- Top skin of a six-rotor drone's centre body. With a second skin 40 mm below, it holds the roots of six arms; small electronics are taped on top.
- Datum: body centre, x right, nose toward -y.
- Arms leave at 0, 60, 120, 180, 240 and 300 degrees. Each root clamp has four M3 screws, 72 and 104 mm out and 20 mm either side of the arm's axis, and one M3 locking screw 88 mm out.
- Six M3 spacers: (±76, ±44) and (0, ±152).
- A round access cover, 132 mm across, lies level with it in the middle.
- A grommet for a 30 mm hole sits at (0, 92).
- Boxes: 26 x 36 at (±30, 134), 18 x 30 at (46, -128).
- At full lift each arm pushes inward with 1.4 kN.
- The cover over it leaves 244 x 420 mm.
- 200 a year; outdoor use, light weight matters.

The plate works in its own plane, as the compressed skin of a sandwich, so a flat sheet is enough. I take 2 mm 6061-T6, laser-cut and anodised. Each arm's 1.4 kN goes through four screws: 350 N on 3 x 2 mm is 58 MPa of bearing. The narrowest section of the ring, at the nose, has 37 mm of metal left, so the mean stress there is about 20 MPa.

The outline follows the clamps and spacers, 226 x 330 mm with 10 mm corners. The middle opening is 133 mm, which leaves the access cover 0.5 mm all round. Screw holes are 3.4 mm.

A 62 x 28 mm window at the nose saves about 8 g and stays clear of the box beside it. The tail has no such window, because two boxes need the surface. There are 30 mm lead holes at y = 92 and y = -92; the rear one takes the grommet.

CAD program (build123d, mm):

```python
"""Upper plate."""

from build123d import *

ARMS = (300, 0, 60, 120, 180, 240)  # bearings of arms 1 to 6, degrees
CLEAR = {3: 3.4, 4: 4.5, 5: 5.5, 6: 6.6}
PLATE_T = 2
PLATE_QUARTER = [(113, 30), (88, 100), (50, 165)]
PLATE_CORNER = 10
ACCESS_D, ACCESS_GAP = 132, 0.5
UPPER_WINDOW = (62, 28)
WINDOW_Y = 129
LEAD_HOLE = 30
LEAD_Y = 92
STACKS = [(76, 44), (0, 152), (-76, 44), (-76, -44), (0, -152), (76, -44)]  # spacer posts
ROOT_R = 88
ROOT_SCREWS = [(x, y) for x in (-16, 16) for y in (-20, 20)]
UP = (Align.CENTER, Align.CENTER, Align.MIN)


def outline(points, plane=Plane.XY, radius=0):
    """A closed sketch through the points, with rounded corners if a radius is given."""
    with BuildSketch(plane) as sketch:
        Polygon(*points, align=None)
        if radius:
            fillet(sketch.vertices(), radius)
    return sketch.sketch


def all_round(quarter):
    """The points of a quarter, mirrored about both axes, anticlockwise."""
    half = quarter + [(-x, y) for x, y in quarter[::-1] if x]
    return half + [(x, -y) for x, y in half[::-1] if y]


def rod(d, start, end, mode=Mode.ADD):
    """A cylinder between two points of the part that is being built."""
    way = Vector(end) - Vector(start)
    with Locations(Plane(origin=start, z_dir=way)):
        Cylinder(d / 2, way.length, align=UP, mode=mode)


def bore(d, start, end):
    rod(d, start, end, Mode.SUBTRACT)


def holes(d, places, z0=-100, z1=100):
    for x, y in places:
        bore(d, (x, y, z0), (x, y, z1))


def on_arms(places, radius=0):
    """Points given beside an arm, repeated for all six."""
    return [tuple(Vector(radius + x, y).rotate(Axis.Z, a))[:2] for a in ARMS for x, y in places]


CLAMP_AT = [(ROOT_R + x, y) for x, y in ROOT_SCREWS]
CLAMP_HOLES = on_arms(CLAMP_AT)
RETAINER_HOLES = on_arms([(ROOT_R, 0)])

with BuildPart() as plate:
    extrude(outline(all_round(PLATE_QUARTER), radius=PLATE_CORNER), PLATE_T)
    holes(ACCESS_D + 2 * ACCESS_GAP, [(0, 0)])
    with BuildSketch(), Locations((0, -WINDOW_Y)):
        SlotOverall(*UPPER_WINDOW)
    extrude(amount=PLATE_T, mode=Mode.SUBTRACT)
    holes(LEAD_HOLE, [(0, LEAD_Y), (0, -LEAD_Y)])
    holes(CLEAR[3], CLAMP_HOLES + RETAINER_HOLES + STACKS)

result = plate.part
```
